In a solder wire feeder, a small ball bearing presses the wire against a toothed wheel. We need the lever that carries the bearing. Datum: the pivot pin's axis at the floor of the lever's pocket. x points to the wheel, y out of the pocket, z up.

- Pocket: x −6.2 to 6.8, z −18 to 17, 11 mm deep.
- Pivot: a fixed 3 mm pin that reaches y 10.
- Bearing: 3 mm bore, on a 3 mm pin at x 0, z −10. Its middle is at y 14, outside the pocket.
- Spring: 4.7 mm across, at y 5.5, z 13. It pushes towards −x with about 11 N.
- Thumb stud: M3 thread 4 mm long, entering from the −x side at y 5.5, z 11.5.

The lever swings 8° to open for thick wire. 300 a year.

Everything lies in one line above and below the pivot, so the lever is a plain bar, 7 × 10.3 × 29.8 mm, milled from 6061. It fills the pocket's depth but for 0.2 mm behind it and 0.5 mm in front, so the pivot pin guides it over nearly 10 mm against the twist of the overhung bearing. At 8° both ends still clear the pocket walls.

The spring acts 13 mm above the pivot and the bearing 10 mm below, so 11 N becomes about 14 N on the wire.

The two pin holes differ on purpose. The pivot hole is 3.03 mm and turns freely over some 10 mm of length. The bearing's hole is 2.98 mm and grips its pin, which must hold the bearing's middle 3.5 mm in front of the lever's face. At 7 mm wide, the bar leaves 2 mm of metal on each side of both.

The stud's M3 hole is 5.5 mm deep and stops short of the spring's face, which stays whole.

The part in build123d (millimetres):

```python
"""Pinch lever. Origin: on the wheel's axis, 22 in front of the pocket's floor, with y into the pocket; the pivot is at x -14.3, z 10."""

from build123d import *

RIGHT = (1, 0, 0)
BACK = (0, 1, 0)
PRESS = 0.02
WHEEL_MODULE = 0.5
WHEEL_TEETH = 38
WIRE_D = 0.8
WHEEL_R = WHEEL_MODULE * (WHEEL_TEETH + 2) / 2
LEVER_X = -WHEEL_R - WIRE_D - 3.5
PIVOT_Z = 10
SPRING_Y = 16.5
SPRING_Z = 23
RELEASE = (LEVER_X - 3.5, SPRING_Y, 21.5)


def pointing(at, way):
    """The place whose z axis points along way."""
    return Location(Plane(at, z_dir=way))


CUT = Mode.SUBTRACT
PLANES = {"X": Plane.YZ, "Y": Plane.ZX, "Z": Plane.XY}


def block(x, y, z, r=0, along="Z", mode=Mode.ADD):
    """A rectangle with corners of radius r, extruded along an axis; x, y and z are (from, to)."""
    u, v, w = (sorted(span) for span in {"X": (y, z, x), "Y": (z, x, y), "Z": (x, y, z)}[along])
    with BuildSketch(PLANES[along].offset(w[0])) as sketch:
        with Locations((sum(u) / 2, sum(v) / 2)):
            RectangleRounded(u[1] - u[0], v[1] - v[0], r) if r else Rectangle(u[1] - u[0], v[1] - v[0])
    extrude(sketch.sketch, w[1] - w[0], mode=mode)


def about(half, middle=0):
    return middle - half, middle + half


def rounds(points, way, d, length, mode=Mode.ADD):
    with Locations(*[pointing(p, way) for p in points]):
        Cylinder(d / 2, length, align=(Align.CENTER, Align.CENTER, Align.MIN), mode=mode)


def holes(points, way, d, depth, lead_in=0.0):
    rounds(points, way, d, depth, CUT)
    if lead_in:
        cones(points, way, d + 2 * lead_in, d)


def cones(points, way, wide, narrow):
    with Locations(*[pointing(p, way) for p in points]):
        Cone(wide / 2, narrow / 2, (wide - narrow) / 2, align=(Align.CENTER, Align.CENTER, Align.MIN), mode=CUT)


with BuildPart() as lever:
    block(about(3.5, LEVER_X), (11.5, 21.8), (-4, SPRING_Z + 2.8), 0.5, "Y")
    holes([(LEVER_X, 11.5, 0)], BACK, 3 - PRESS, 11)
    holes([(LEVER_X, 11.5, PIVOT_Z)], BACK, 3.03, 11)
    holes([RELEASE], RIGHT, 3, 5.5)

result = lever.part
```
